Behind the clamp in which a rotary evaporator's head tilts, one part must keep the pivot from sliding out forward and stop the tilt at level and at 45°. Measured from the pivot's axis, the clamp has a 40 mm bore, and on its rear face, 31 mm straight below, sits a fixed stop: a round screw head 8.5 mm across and 5 mm high. The pivot's end stands 0.4 mm out of the clamp and has three 5.5 mm screw holes on a 27 mm circle round a 14 mm cable bore; seen from behind with the head level, one hole is at 3 o'clock, and the head turns anticlockwise from there with up to 4 N·m, dry under a hood, in 2,000 machines a year.

A flat plate does both jobs, so it is laser-cut from 3 mm mild steel and zinc-plated. The disc is 50 mm across. It overlaps the clamp's bore by 5 mm all round, which retains the pivot, and passes the stop's head with 1.75 mm to spare.

Two horns reach out to a radius of 36 mm, just past the head's far edge at 35.25 mm. Their facing flanks are radial. The head takes up asin(4.25 / 31) = 7.9° on either side of its centre, so the flanks stand 45 + 2 × 7.9 = 60.8° apart.

The stop's force is 4 / 0.031 = 129 N. It acts 6 mm above a root 12 mm wide: 129 × 6 / 72 = 11 MPa, which is little for this steel. The screw holes and the 14 mm cable hole repeat those of the pivot, and their angle to the horns sets where level is.

CAD program (CadQuery, mm):

```python
"""Stop plate."""

from math import asin, cos, degrees, radians, sin
import cadquery as cq

TILT_RANGE = (0, 45)
STOP_R = 31
PIVOT_SCREW_R = 13.5
CABLE_BORE = 14


def polar(r, angle):
    return r * cos(radians(angle)), r * sin(radians(angle))


def circle_of(r, count, start=0):
    return [polar(r, start + 360 * k / count) for k in range(count)]


PIVOT_SCREWS = circle_of(PIVOT_SCREW_R, 3, 180)


def stop_plate():
    """A washer behind the clamp; its two horns meet the stop screw's head at the ends of the tilt.

    The origin is on the pivot's axis, at the pivot's end, and +Z points to the rear.
    With the head level, +Y points down: seen from behind, the plate is drawn upside down.
    """
    head = degrees(asin(4.25 / STOP_R))
    a, b = 90 - TILT_RANGE[1] - head, 90 - TILT_RANGE[0] + head
    return (
        cq.Workplane("XY")
        .moveTo(*polar(25, a))
        .threePointArc(polar(25, (a + b) / 2), polar(25, b))
        .lineTo(*polar(36, b))
        .lineTo(*polar(36, b + 18))
        .lineTo(*polar(25, b + 28))
        .threePointArc(polar(25, 250), polar(25, a - 28))
        .lineTo(*polar(36, a - 18))
        .lineTo(*polar(36, a))
        .close()
        .pushPoints([(0, 0)])
        .circle(CABLE_BORE / 2)
        .pushPoints(PIVOT_SCREWS)
        .circle(2.75)
        .extrude(3)
        # the horns' outer corners
        .edges("|Z")
        .filter(lambda e: e.Center().Length > 30)
        .fillet(1)
    )


result = stop_plate()
```
